- Passes oil through the skin of a box arm, from a hose inside to a quick coupler outside.
- Datum: its front face, with distances to the rear.
- Coupler: M22 × 1.5 stud, 14 long, with an O-ring seat to ISO 6149.
- Hose: swivel nut M22 × 1.5 with a 24° cone, ISO 8434-1 size 15L.
- Skin: 6 mm steel plate at 45° to the axis. Its outer face crosses the axis 32 behind the front face. No mud may get in beside the socket.
- 200 bar, with pressure peaks; the operator also tugs at the coupler.
- Both threads must stay clean and true when it is fixed in the skin.
- 50 a year.

Both ends are standard round forms, so the socket is turned in S355, which welds to the arm without preheating at this size. The body keeps the 40 mm diameter of the bar and leaves 9 mm of wall round the tapped port.

The 45° skin meets that body over a long slant, from 12 behind the front face on the outside to 60 on the inside. The body is therefore 64 long, and the outer weld runs wholly on plain metal. Near the front that weld passes over the tapped port, with 9 mm of wall between. So a steel plug in the port and a cap on the hose's thread stay in place until the weld is cold, and a tap is then run through the port. A tail 20 mm long follows: a 5 mm relief groove, then the hose's thread and cone.

The port is 21 deep for a 14 mm stud. Its O-ring seat is 23.8 (+0.1) wide at the front face and narrows at 15° to the axis, as ISO 6149-1 gives for M22 × 1.5 and the standard port tool cuts it. A seat 0.6 wider would squeeze the ring too little to seal. A 12 mm bore joins the ends. The thinnest wall under pressure is at the stud's thread root over the 15 mm tube seat, where 200 bar gives a hoop stress of about 70 MPa.

CAD program (FreeCAD, mm):

```python
"""Coupler socket."""

import FreeCAD as App
import Part
from FreeCAD import Vector

SOCKET_D = 40
SOCKET_L, SOCKET_TAIL = 64, 20  # the body goes through the 45 degree skin, and the tail ends in a thread inside the arm
UNION_D = 22

PORT_DEEP = 21
port = UNION_D
seat = 23.8  # the O-ring's seat at the front face, ISO 6149-1; it narrows at 15 degrees to the axis
thread = UNION_D
relief = 19.7
tube = 15
bore = 12

r, stud, root, end = SOCKET_D / 2, thread / 2, relief / 2, SOCKET_L + SOCKET_TAIL
points = [(r - 1, 0), (r, 1), (r, SOCKET_L - 1), (r - 1, SOCKET_L), (root, SOCKET_L), (root, SOCKET_L + 5), (stud, SOCKET_L + 5), (stud, end - 1), (stud - 1, end),
          (tube / 2 + 1.3, end), (tube / 2, end - 6), (tube / 2, end - 10), (bore / 2, end - 10),
          (bore / 2, PORT_DEEP), (port / 2, PORT_DEEP), (port / 2, 2.66), (seat / 2 - 0.64, 2.4), (seat / 2, 0)]
profile = Part.makePolygon([Vector(x, 0, z) for x, z in points + points[:1]])
adaptor = Part.Face(profile).revolve(Vector(0, 0, 0), Vector(0, 0, 1), 360)

result = adaptor
Part.show(result)
```
